- One of two stands that carry a 4.9 kg stage light bar between them. The bar tilts on them.
- Datum: the floor, and the stand's inner face, which looks toward the bar.
- Pivot: an M6 hand screw 120 mm above the floor. An 18 mm friction washer bears on the inner face and a 14 mm knob hub on the outer.
- The bar sweeps the whole space inboard of the inner face, so nothing may stand there.
- Floor frame: an M12 cap screw with an 18 mm head, 15 mm outboard of the inner face, and M6 screws 30 mm to each side of it.
- Room outboard: 31 mm.
- The frame may be flown: 240 N per stand.
- Must not tip on a 1 in 12 rake, with the centre of mass up to 20 mm off the pivot.
- Indoor use; 4,000 a year.

An upright with a sole turned outward keeps the bar's side clear. I laser cut it from 2.5 mm S235, bend it once and powder coat it; 4,000 a year doesn't repay a casting die.

In a flown frame the load sits about 14 mm from the upright's middle. At the pivot hole that gives 240 × 14 / (26 × 2.5² / 6) = 124 MPa, against a yield of 235. In 2 mm sheet it would be 194.

The sole is 80 mm wide. The rake moves the weight 10 mm and the offset adds 20, out of 40 available. It reaches 30 mm outboard. The bend ends 5 mm from the inner face and the 18 mm screw head starts at 6, so the head sits flat. The M12 hole's edge is only 3.5 mm from the bend, so the sole's holes are drilled after bending.

The upright tapers to a 16 mm radius round the pivot. Two windows lighten it and leave a 15 mm rib between them.

The part in CadQuery (millimetres):

```python
"""Foot."""

from math import acos, atan2, cos, hypot, sin
import cadquery as cq

PIVOT_HEIGHT = 120
M6_CLEAR = 6.6
M12_CLEAR = 13
LENGTH = 982
END_T = 2
FOOT_T, FOOT_W, FOOT_TOP_R, FOOT_KNEE, SOLE_R, OVERALL = 2.5, 80, 16, 19, 8, 1050
FOOT_WINDOW, WINDOW_R = [(7.5, FOOT_KNEE), (23, FOOT_KNEE), (10.5, 90), (7.5, 90)], 1.3
SOLE_SPAN, SOLE_PITCH = 1020, 60
WASHER_T = 2
FOOT_X = LENGTH / 2 + END_T + WASHER_T
SIDES = (-1, 1)


def tangent(point, centre, r):
    """Where a line from point touches a circle, with the circle on its left."""
    dx, dy = point[0] - centre[0], point[1] - centre[1]
    a = atan2(dy, dx) + acos(r / hypot(dx, dy))
    return centre[0] + r * cos(a), centre[1] + r * sin(a)


SOLE_L = OVERALL / 2 - FOOT_X
SOLE_HOLES = {M12_CLEAR: [(SOLE_SPAN / 2 - FOOT_X, 0)], M6_CLEAR: [(SOLE_SPAN / 2 - FOOT_X, s * SOLE_PITCH / 2) for s in SIDES]}  # the flat takes the 18 head of an M12 socket cap screw


def foot_upright():
    """Seen along the pivot, from the floor up."""
    x, y = tangent((FOOT_W / 2, FOOT_KNEE), (0, PIVOT_HEIGHT), FOOT_TOP_R)
    window = cq.Sketch().polygon(FOOT_WINDOW + FOOT_WINDOW[:1]).vertices().fillet(WINDOW_R)
    windows = cq.Workplane("YZ").placeSketch(window).extrude(FOOT_T).mirror("XZ", union=True)
    return (
        cq.Workplane("YZ")
        .moveTo(FOOT_W / 2, 0)
        .lineTo(FOOT_W / 2, FOOT_KNEE)
        .lineTo(x, y)
        .threePointArc((0, PIVOT_HEIGHT + FOOT_TOP_R), (-x, y))
        .lineTo(-FOOT_W / 2, FOOT_KNEE)
        .lineTo(-FOOT_W / 2, 0)
        .close()
        .moveTo(0, PIVOT_HEIGHT)
        .circle(M6_CLEAR / 2)
        .extrude(FOOT_T)
        .cut(windows)
    )


upright = foot_upright()
sole = cq.Workplane("XY").box(SOLE_L, FOOT_W, FOOT_T, centered=(False, True, False))
foot = upright.union(sole).edges("|Z").edges(">X").fillet(SOLE_R)
for at, r in ((FOOT_T, FOOT_T), (0, 2 * FOOT_T)):
    foot = foot.edges("|Y").edges(cq.selectors.NearestToPointSelector((at, 0, at))).fillet(r)
for d, places in SOLE_HOLES.items():
    foot = foot.cut(cq.Workplane("XY").pushPoints(places).circle(d / 2).extrude(FOOT_T))

result = foot
```
